We need the lid of a desktop printer. Datum: centre line x 0, rear wall y 0, desk z 0.

It closes on a shell 384 wide with 22 mm plan corners. The shell's edge lies at z 153.6 as far as y 27, slopes down to y 33.7 at z 97, and runs on level. Hinge axis: y -1.5, z 154, with 2.5 mm pins between ears 18 apart, centred on x ±113.

Inside, a motor reaches z 193 and levers reach x ±178. Paper leaves at z 103, under a tear bar 262 wide. The bar's edge, at y 236, z 107, must stay outside; from there the bar slopes up inward at 10°. A paper fence reaches x -131.4, z 102.

When shut, the lid must work a switch at z 88, through a ledge slot at x 150, 3.6 wide, y 217.8 to 224.8. Open, it lies back on the feeder's ends and takes 30 N. Top limit z 240; 3,000 a year.

The lid has to clear the mechanism, let paper and tear bar out, and prove that it is shut. At 3,000 a year a moulding in flame-retardant ABS does all this in one piece, with 3 mm walls and 0.7° of draft.

The roof is at z 208. Its ribs end at z 200, 7 mm above the motor. The front bulges to about y 232 in the middle, so the tear edge stands 4 mm outside.

The paper exit is 268 wide at its top, 3 mm clear of the bar on each side, and rises to z 115. Its sides lean 3° because the mould's halves meet there.

Two knuckles, 17.5 long, sit between the ears with 0.25 mm on each side. Their 2.7 mm holes run on the pins, and gussets tie them to the roof. A finger 1.6 thick hangs from the front wall to z 88, with 1 mm on each side in its slot, so little else can reach the switch.

The model, in CadQuery:

```python
"""Top cover."""

import math
import cadquery as cq

WIDTH, DEPTH, HEIGHT, CORNER, WALL = 384, 284, 208, 22, 3
LEDGE_Z = 97
HINGE_Z = 154
COVER_DRAFT = 0.7
DRAFT = 0.6
SHUT_OFF = 3
STEP_TOP_Y, STEP_FOOT_Y, SEAM_GAP = 28, 34.5, 0.8  # where the shell's rear wall ends on each side
COVER_INSET, COVER_EDGE, COVER_CORNER = 1.3, 4, 10
DOME_Y = -1400  # the dome and the front wall are arcs in plan about this point
DOME_KNEE, DOME_FRONT, DOME_R, DOME_SLOPE, FRONT_LEAN = 1564, 1633, 90, 31, 7
SLOT_Z = (93, 115)
OPENING_Y = 206
EXIT_X = 134
COVER_FINGER, COVER_FINGER_T, COVER_FINGER_Z = (150, 219.8), 1.6, 88  # it reaches through the ledge to the interlock switch
HINGE_Y, HINGE_X, HINGE_L, HINGE_EAR, HINGE_PIN, KNUCKLE_R = -1.5, 113, 26, 4, 2.5, 2.8


def polar(centre, radius, degrees):
    return (centre[0] + radius * math.cos(math.radians(degrees)), centre[1] + radius * math.sin(math.radians(degrees)))


def bearing(a, b):
    return math.degrees(math.atan2(b[1] - a[1], b[0] - a[0]))


def shut_off(height):
    """How far an edge of that height leans where a mould's halves meet."""
    return height * math.tan(math.radians(SHUT_OFF))


def at_x(x):
    """Workplane with y to the right and z up; it faces +x."""
    return cq.Workplane("YZ", origin=(x, 0, 0))


def at_y(y):
    """Workplane with x to the right and z up; it faces -y."""
    return cq.Workplane("XZ", origin=(0, y, 0))


def at_z(z):
    return cq.Workplane("XY", origin=(0, 0, z))


def inset(corners, by):
    """The corners of an outline that runs anticlockwise, moved inward."""
    moved = []
    for a, b, c in zip([corners[-1], *corners], corners, [*corners[1:], corners[0]]):
        come, turn = bearing(a, b), (bearing(b, c) - bearing(a, b) + 180) % 360 - 180
        moved.append(polar(b, by / math.cos(math.radians(turn / 2)), come + turn / 2 + 90))
    return moved


def plan(inward=0):
    return cq.Sketch().rect(WIDTH - 2 * inward, DEPTH - 2 * inward).vertices().fillet(CORNER - inward)


def cover_body(inward):
    """The cover's outside, or the same shape that far inside it."""
    slope, lean = math.radians(DOME_SLOPE), math.radians(FRONT_LEAN)
    run = (HEIGHT - LEDGE_Z - (DOME_FRONT - DOME_KNEE) / math.tan(lean)) / (math.tan(slope) - 1 / math.tan(lean))
    section = [
        (DOME_FRONT + 10 * math.tan(lean), LEDGE_Z - 10),
        (DOME_KNEE + run, HEIGHT - run * math.tan(slope)),
        (DOME_KNEE, HEIGHT),
        (-DOME_Y - 50, HEIGHT),
        (-DOME_Y - 50, LEDGE_Z - 10),
    ]
    foot, eave, knee, back, heel = inset(section, inward)
    tangent = (DOME_R - inward) * math.tan(slope / 2)  # from the knee's corner to the ends of its arc
    dome = (
        at_y(DOME_Y)
        .moveTo(*foot)
        .lineTo(*eave)
        .lineTo(*polar(knee, tangent, -DOME_SLOPE))
        .tangentArcPoint(polar(knee, tangent, 180), relative=False)
        .lineTo(*back)
        .lineTo(*heel)
        .close()
        .revolve(180, (0, 0), (0, 1))
    )
    walls = (
        cq.Workplane("XY", origin=(0, DEPTH / 2, LEDGE_Z))
        .placeSketch(plan(COVER_INSET + inward))
        .extrude(HEIGHT + 5 - LEDGE_Z, taper=COVER_DRAFT)
    )
    body = dome.intersect(walls)
    body = (
        body.edges()
        .filter(lambda e: e.Center().y > OPENING_Y - 20 and e.BoundingBox().zlen > 50)
        .fillet(COVER_CORNER - inward)
    )
    roof = [f for f in body.faces().vals() if f.normalAt().z > 0.5]
    rims = [e for f in roof for e in f.Edges()]
    rims = [e for e in rims if sum(e.isSame(other) for other in rims) == 1]
    return body.newObject(rims).fillet(COVER_EDGE + 1 - inward)


# what lies behind and below the cover's stepped seam
step_side = (
    at_x(-WIDTH / 2)
    .polyline([
        (-20, 60),
        (STEP_FOOT_Y + SEAM_GAP, 60),
        (STEP_FOOT_Y + SEAM_GAP, LEDGE_Z),
        (STEP_TOP_Y + SEAM_GAP, HINGE_Z + SEAM_GAP / 2),
        (-20, HINGE_Z + SEAM_GAP / 2),
    ])
    .close()
    .extrude(WIDTH)
)

foot = EXIT_X + shut_off(SLOT_Z[1] - LEDGE_Z + 1)
paper_exit = (
    at_y(OPENING_Y)
    .polyline([(-foot, LEDGE_Z - 1), (foot, LEDGE_Z - 1), (EXIT_X, SLOT_Z[1]), (-EXIT_X, SLOT_Z[1])])
    .close()
    .extrude(-40)
    .edges("|Y and >Z")
    .fillet(3)
)

cover = cover_body(0).cut(cover_body(WALL)).cut(step_side).cut(paper_exit)

# roof ribs
ribs = (
    at_z(HEIGHT - WALL)
    .pushPoints([(x, 60) for x in (-HINGE_X, 0, HINGE_X)])
    .rect(1.7, 96)
    .extrude(-5, taper=DRAFT)
)
cover = cover.union(ribs)

# gussets from the roof down to the knuckles
for x in (-HINGE_X, HINGE_X):
    gusset = (
        at_z(HEIGHT - WALL)
        .moveTo(x, 9.75)
        .rect(2.2, 12.5)
        .extrude(HINGE_Z + 3 + WALL - HEIGHT, taper=DRAFT)
    )
    slant = (
        at_x(x - 2)
        .polyline([(7, HINGE_Z + 3), (17, HINGE_Z + 3), (17, HEIGHT - WALL - 5), (15.5, HEIGHT - WALL - 5)])
        .close()
        .extrude(4)
    )
    cover = cover.union(gusset.cut(slant))

# on the front wall; it works the interlock switch
finger_x, finger_y = COVER_FINGER
spread = 2 * 50 * math.tan(math.radians(0.51))
rib = (
    cq.Workplane("XY", origin=(finger_x, finger_y + 1.4, COVER_FINGER_Z))
    .rect(COVER_FINGER_T, 5.2)
    .workplane(offset=50)
    .rect(COVER_FINGER_T + spread, 5.2 + spread)
    .loft()
)
tip = (
    at_x(finger_x - 2)
    .polyline([
        (finger_y - 2, COVER_FINGER_Z),
        (finger_y + 1.2, COVER_FINGER_Z),
        (finger_y + 3, LEDGE_Z),
        (finger_y - 2, LEDGE_Z),
    ])
    .close()
    .extrude(4)
)
cover = cover.union(rib.intersect(cover_body(WALL - 1))).union(rib.intersect(tip))

length = HINGE_L - 2 * HINGE_EAR - 0.5
for x in (-HINGE_X, HINGE_X):
    knuckle = at_x(x - length / 2).moveTo(HINGE_Y, HINGE_Z).circle(KNUCKLE_R).extrude(length)
    arm = (
        at_x(x - length / 2)
        .polyline([
            (HINGE_Y - KNUCKLE_R, HINGE_Z),
            (HINGE_Y, HINGE_Z),
            (3, HINGE_Z + SEAM_GAP / 2),
            (3, HINGE_Z + 5),
            (HINGE_Y - KNUCKLE_R + 0.6, HINGE_Z + 1.8),
        ])
        .close()
        .extrude(length)
    )
    pin = at_x(x - length / 2).moveTo(HINGE_Y, HINGE_Z).circle((HINGE_PIN + 0.2) / 2).extrude(length)
    cover = cover.union(knuckle.union(arm)).cut(pin)

result = cover
```
